- Carries one row of eight magnets on a servo motor's shaft and closes their magnetic circuit. Two rows a motor; 40,000 a year.
- Shaft seat: 45.04 ±0.005 mm, 45 mm long for both rows. One 14 mm key standing 3.5 mm proud drives both.
- Magnets: flat-backed, 32 mm wide, 22.3 mm long, 6.5 mm thick. Their crowns must lie 51.0 mm from the axis.
- The rows must stand 7.5° apart to cancel cogging, preferably with one part number.
- Peak torque 14.3 N m a row; up to 3000 rpm. The rotor is balanced, and the key doesn't fill its keyway. Nor does the brake hub's key, in line with it on the same shaft.

The magnets' thickness and the place of their crowns put the flats 44.5 mm from the axis. Eight flats and a keyway are costly to machine and free in a press tool, so the core is pressed and sintered steel, 22.5 mm long. Only the bore is turned, to 45 JS7, which leaves at least 0.022 mm of press fit. Both ends of the bore have a 0.6 mm lead-in.

Each flat lies in a pocket 32.2 mm wide. The ridges between pockets rise about 1.6 mm beside the magnet and place it while the adhesive cures.

The keyway stands 3.75° off a pole's centre. Turn the second core over on the same key and its poles move 3.75° the other way, which gives the 7.5° with one part. A hole 6 mm wide and 8.2 mm deep, opposite the keyway and 35 mm from the axis, offsets the metal missing there and, with its twin in the other core, what is missing at the brake hub's keyway.

The part in CadQuery (millimetres):

```python
"""Rotor core. One row's core. Its keyway stands half the skew off a pole, so the second core, turned over, gives the skew."""

import cadquery as cq

SHEET, SHEETS = 0.5, 90
STACK = SHEET * SHEETS
POLES, SKEW = 8, 7.5
ROW = STACK / 2
MAGNET_SEAT = 44.5
MAGNET_WIDE = 32
CORE_OD = 97.6
CORE_BORE = 45
POLE_ANGLES = [90 + SKEW / 2 + 360 / POLES * k for k in range(POLES)]
BALANCE_AT, BALANCE_HOLE, BALANCE_DEEP = (0, -35), 6, 8.2  # in each core's outer face: offsets what the keys leave empty of their keyways
CORE_KEY = (14, 9, 40, 5.5, 3.8)
LEAD_IN = 0.6  # at both ends of the bore


def drilled(d, depth, at):
    """A blind hole that goes down from z = 0; depth is to the drill's point."""
    return (
        cq.Workplane("XZ", origin=(*at, 0))
        .polyline([(0, 0), (d / 2, 0), (d / 2, 0.3 * d - depth), (0, -depth)])
        .close()
        .revolve(360, (0, 0), (0, 1))
    )


def keyway(bore, key):
    return (
        cq.Workplane("XY")
        .box(key[0] + 2 * 0.03, bore / 2 + key[4], ROW, centered=(True, False, False))
        .edges("|Z and >Y")
        .fillet(0.3)
        .translate((0, 0, -ROW))
    )


core = (
    cq.Workplane("XY")
    .circle(CORE_OD / 2)
    .circle(CORE_BORE / 2)
    .extrude(-ROW)
    .edges("%CIRCLE")
    .edges(cq.selectors.RadiusNthSelector(0))
    .chamfer(LEAD_IN)
)
magnet_seats = (
    cq.Workplane("XY")
    .polarArray(MAGNET_SEAT + 10 / 2, POLE_ANGLES[0], 360, POLES)
    .rect(10, MAGNET_WIDE + 0.2)
    .extrude(-ROW)
)

result = (
    core.cut(magnet_seats)
    .cut(keyway(CORE_BORE, CORE_KEY))
    .cut(drilled(BALANCE_HOLE, BALANCE_DEEP, BALANCE_AT))
)
```
